A ball screw's lower bearing unit is to stand on a 12 mm plate, but it can't sit there directly. Under its flange it has a spigot of 57 mm diameter and 30 mm length, and below that a lock nut 12 mm high. A belt pulley on the same screw has its upper face 10 mm under the plate. Design what goes between flange and plate. The flange is 68 mm across its flats and 85 mm across its rounded corners; four M6 screws on a 70 mm circle pass it and thread into the plate, which has a 58 mm hole for spigot and nut. The load is 2 kN along the screw, which must stand square to the plate. We build 300 lifts a year.

Spigot and nut reach 30 + 12 = 42 mm below the flange. The pulley's face lies 12 + 10 = 22 mm below the top of the plate. The flange must therefore be raised by 20 mm, and that is the height of this ring. The nut then ends level with the pulley's face instead of inside it.

The ring is turned from S235 tube, because a lathe gives two parallel faces and a true bore, and these keep the screw square. The bore is 57.04 mm, a close fit round the spigot. The outside is 84 mm, just within the flange's corners.

Four 6.6 mm holes on the 70 mm circle let the unit's own screws pass through to the plate, with over 3 mm of wall on either side. Pressure is no concern: the flange, with its flats, covers about 1650 mm² of the ring's face, and 2 kN on that is 1.2 MPa. Zinc plating keeps off rust.

The model, in build123d:

```python
"""Bearing stand. It lifts the fixed bearing's spigot and lock nut clear of the pulley."""

import math
from dataclasses import dataclass, replace
from build123d import *

UP = (0, 0, 1)
DOWN = (0, 0, -1)
RIGHT = (1, 0, 0)
PITCH = {2.5: 0.45, 3: 0.5, 4: 0.7, 5: 0.8, 6: 1, 8: 1.25, 10: 1.5, 12: 1.75, 16: 2}
TAP_DRILL = {2.5: 2.05, 3: 2.5, 4: 3.3, 5: 4.2, 6: 5, 8: 6.8, 10: 8.5, 12: 10.2, 16: 14}
CLEAR = {2.5: 2.9, 3: 3.4, 4: 4.5, 5: 5.5, 6: 6.6, 8: 9, 10: 11, 12: 13.5}
SINK = {3: 6, 4: 8, 5: 10, 6: 11, 8: 15, 10: 18, 12: 20}  # counterbores
FIT = 0.04  # the bore is so much wider than the spigot
SLOT_RUN = 2  # a dowel's slot is so much longer than wide
EASE = 0.5  # chamfers on the ring's edges, inside and out
SCREW_Z = 224
SUPPORT = (68, 85, 57)
FIXED_UNIT = (22, 30, 10)
DRIVE_Z = 170
DRIVE_T = 12


def polar(r, turn, z=0.0):
    return Vector(r * math.cos(math.radians(turn)), r * math.sin(math.radians(turn)), z)


def circle(d, count, z=0.0, start=0.0):
    return [polar(d / 2, start + 360 * k / count, z) for k in range(count)]


def point(place, at=(0, 0, 0)):
    return (place * Pos(Vector(at))).position


def heading(place, way=UP):
    return point(place, way) - place.position


@dataclass(frozen=True)
class Holes:
    kind: str  # drill, ream, tap or slot
    d: float
    spots: tuple  # (mouth, way) of each
    depth: float
    blind: bool = False
    sink: tuple = ()  # counterbore: diameter, depth
    cone: float = 0  # countersink
    above: float = 0  # the counterbore starts so far above the mouth, on a slope
    flat: bool = False  # flat bottom
    along: tuple = RIGHT  # the way a slot runs

    def on(self, place):
        return replace(self, spots=tuple((point(place, p), heading(place, w)) for p, w in self.spots), along=tuple(heading(place, self.along)))

    @property
    def drilled(self):
        return self.depth + (3 * PITCH[self.d] if self.kind == "tap" and self.blind else 0)

    def profile(self):
        r, top = self.d / 2, self.above
        if self.sink:
            side = [(self.sink[0] / 2, top), (self.sink[0] / 2, -self.sink[1]), (r, -self.sink[1])]
        else:
            side = [(self.cone / 2, top), (r, r - self.cone / 2)] if self.cone else [(r, top)]
        side.append((r, -self.depth))
        if self.blind and self.kind == "tap":
            r = TAP_DRILL[self.d] / 2
            side += [(r, -self.depth), (r, -self.drilled)]
        return [(0, top), *side, (0, -self.drilled - 0.6 * r * (self.blind and not self.flat))]


def holes(kind, d, points, depth, way=DOWN, **more):
    return Holes(kind, d, tuple((Vector(p), Vector(way)) for p in points), depth, **more)


def passing(m, points, depth, way=DOWN, sunk=0.0, **more):
    """Clearance holes for screws of thread m; sunk: the depth of their counterbore."""
    return holes("drill", CLEAR[m], points, depth, way, **({"sink": (SINK[m], sunk)} if sunk else {}), **more)


def turned(profile):
    """A body of revolution about z from (r, z) corners; a third number is the radius of the arc that leads there."""
    with BuildPart() as body:
        with BuildSketch(Plane.XZ):
            with BuildLine():
                for a, b in zip(profile, [*profile[1:], profile[0]]):
                    RadiusArc(a[:2], b[:2], b[2]) if len(b) > 2 else Line(a[:2], b)
            make_face()
        revolve(axis=Axis.Z)
    return body.part


def eased(profile, size=EASE):
    """The profile with a chamfer on each square outside corner."""
    sense = sum(a[0] * b[1] - a[1] * b[0] for a, b in zip(profile, [*profile[1:], profile[0]]))
    corners = []
    for a, p, b in zip([profile[-1], *profile], profile, [*profile[1:], profile[0]]):
        u, v = Vector(p[:2]) - Vector(a[:2]), Vector(b[:2]) - Vector(p[:2])
        square = len(p) == len(b) == 2 and abs(u.dot(v)) < 1e-6 and u.cross(v).Z * sense > 0
        if square and p[0] > 0 and min(u.length, v.length) > 2.5 * size:
            corners += [tuple(Vector(p) - u.normalized() * size)[:2], tuple(Vector(p) + v.normalized() * size)[:2]]
        else:
            corners.append(p)
    return corners


def ring(inner, outer, z0, z1):
    return [(inner / 2, z0), (outer / 2, z0), (outer / 2, z1), (inner / 2, z1)]


def bore(*groups):
    """Cuts groups of holes in the part that is being built."""
    for group in groups:
        if group.kind == "slot":
            with BuildSketch(*[Plane(p, x_dir=group.along, z_dir=w) for p, w in group.spots]) as slots:
                SlotCenterToCenter(SLOT_RUN, group.d)
            extrude(slots.sketch, amount=group.depth, dir=group.spots[0][1], mode=Mode.SUBTRACT)
        else:
            tool = turned(group.profile())
            add([Plane(p, z_dir=-w).location * tool for p, w in group.spots], mode=Mode.SUBTRACT)


SUPPORT_BOLTS = circle(70, 4, start=45)
STAND_H = SCREW_Z - FIXED_UNIT[0] - DRIVE_Z - DRIVE_T
STAND_PROFILE, STAND_HOLES = eased(ring(SUPPORT[2] + FIT, SUPPORT[1] - 1, 0, STAND_H)), passing(6, [p + (0, 0, STAND_H) for p in SUPPORT_BOLTS], STAND_H)

with BuildPart() as stand:
    add(turned(STAND_PROFILE))
    bore(STAND_HOLES)

result = stand.part
```
